A server cabinet stands on a welded ring, 600 mm wide and 70 high. This piece forms its front or rear. Sizes run from the outer face, the centre line and the underside.

1. Join two side channels, 68 wide and 70 high, with inner walls 232 from the centre. Cover their open ends. At the underside each has a lip 12 mm inward, 2.3 thick.
2. Take two M8 frame bolts from above, 200 either side of centre and 37 behind the outer face, with 14 mm square weld nuts below.
3. Receive two panel tabs from above, 30 wide, 0.9 thick and 7 long, centred 201 either side and 21.5 behind the face. Allow 2 mm sideways error.
4. Give a flat seat for an earth stud with a 14 mm head, 160 from centre and 61 behind the face.
5. Bear 400 N when the cabinet is lifted at mid-length.

Dry indoor use; 2,000 a year.

The piece is a channel with ears, punched and folded from 2.28 mm DC01 steel and painted after welding.

The channel is 464 mm long and fits between the inner walls of the side channels. Its outer wall runs on as a 68 mm ear at each end, which covers the open end of the side channel. Slits 2.5 mm wide separate the top bend from the ears.

The top is 75 mm deep, so the earth stud's head, which reaches 68 mm from the face, sits clear of the inner bend. The inner wall is 50 mm high and ends 20 above the underside, over the side channels' lips.

Lifting gives 400 × 464 / 4 = 46 N m. The outer wall alone has 2.28 × 70² / 6 = 1,862 mm³, so it sees 25 MPa.

The bolt holes are 9 mm. The tab slots are 35 x 2.5 mm, which leaves 2.5 mm of sideways play each way.

CAD program (CadQuery, mm):

```python
"""Base end."""

import cadquery as cq

THIN = 0.91
HEAVY = 2.28
BASE_RELIEF = 2.5
CLEARANCE = {4: 4.5, 5: 5.5, 6: 6.6, 8: 9, 12: 13.5}
WIDTH = 600
DEPTH = 1000
BASE_H = 70
POST, POST_INSET = 40, 2
FACE_X, FACE_Y = WIDTH / 2 - POST_INSET, DEPTH / 2 - POST_INSET
SIDE_W = 68
END_W, END_WALL = 75, 50
STOP_DEPTH = 20.5
BAR_W = 29
STOP_Y = FACE_Y - STOP_DEPTH
BOLT_XS, BOLT_Y = (-246, -200, 200, 246), STOP_Y - BAR_W / 2
GAP = 2
REAR_PANEL_W = 2 * (FACE_X - POST - GAP)
TAB_INSET = 55
PANEL_PLAY = 0.5
TAB_SLOT = (35, 2.5)
REAR_PANEL_D = STOP_DEPTH - PANEL_PLAY
BOTH = (-1, 1)

half = WIDTH / 2 - SIDE_W
strip = (
    cq.Workplane("YZ")
    .polyline([
        (END_W, BASE_H - END_WALL),
        (END_W, BASE_H),
        (0, BASE_H),
        (0, 0),
        (HEAVY, 0),
        (HEAVY, BASE_H - HEAVY),
        (END_W - HEAVY, BASE_H - HEAVY),
        (END_W - HEAVY, BASE_H - END_WALL),
    ])
    .close()
    .extrude(half, both=True)
    .edges("|X")
    .filter(lambda e: abs(e.Center().z - (BASE_H - HEAVY)) < 0.01)
    .fillet(HEAVY)
    .edges("|X and >Z")
    .fillet(2 * HEAVY)
)

# its ears close the ends of the base sides
relief = (
    cq.Workplane("XY", origin=(0, 0, BASE_H - 2 * HEAVY))
    .box(2 * (half + BASE_RELIEF), HEAVY, 2 * HEAVY, centered=(True, False, False))
)
ears = (
    cq.Workplane("XY")
    .box(WIDTH, HEAVY, BASE_H, centered=(True, False, False))
    .cut(relief)
)

result = (
    strip.union(ears)
    .copyWorkplane(cq.Workplane("XY", origin=(0, 0, BASE_H)))
    .pushPoints([(x, DEPTH / 2 - BOLT_Y) for x in BOLT_XS[1:3]])
    .circle(CLEARANCE[8] / 2)
    .cutBlind(-HEAVY)
    .copyWorkplane(cq.Workplane("XY", origin=(0, 0, BASE_H)))
    .pushPoints([(s * (REAR_PANEL_W / 2 - TAB_INSET), POST_INSET + REAR_PANEL_D - THIN / 2) for s in BOTH])
    .rect(*TAB_SLOT)
    .cutBlind(-HEAVY)
)
```
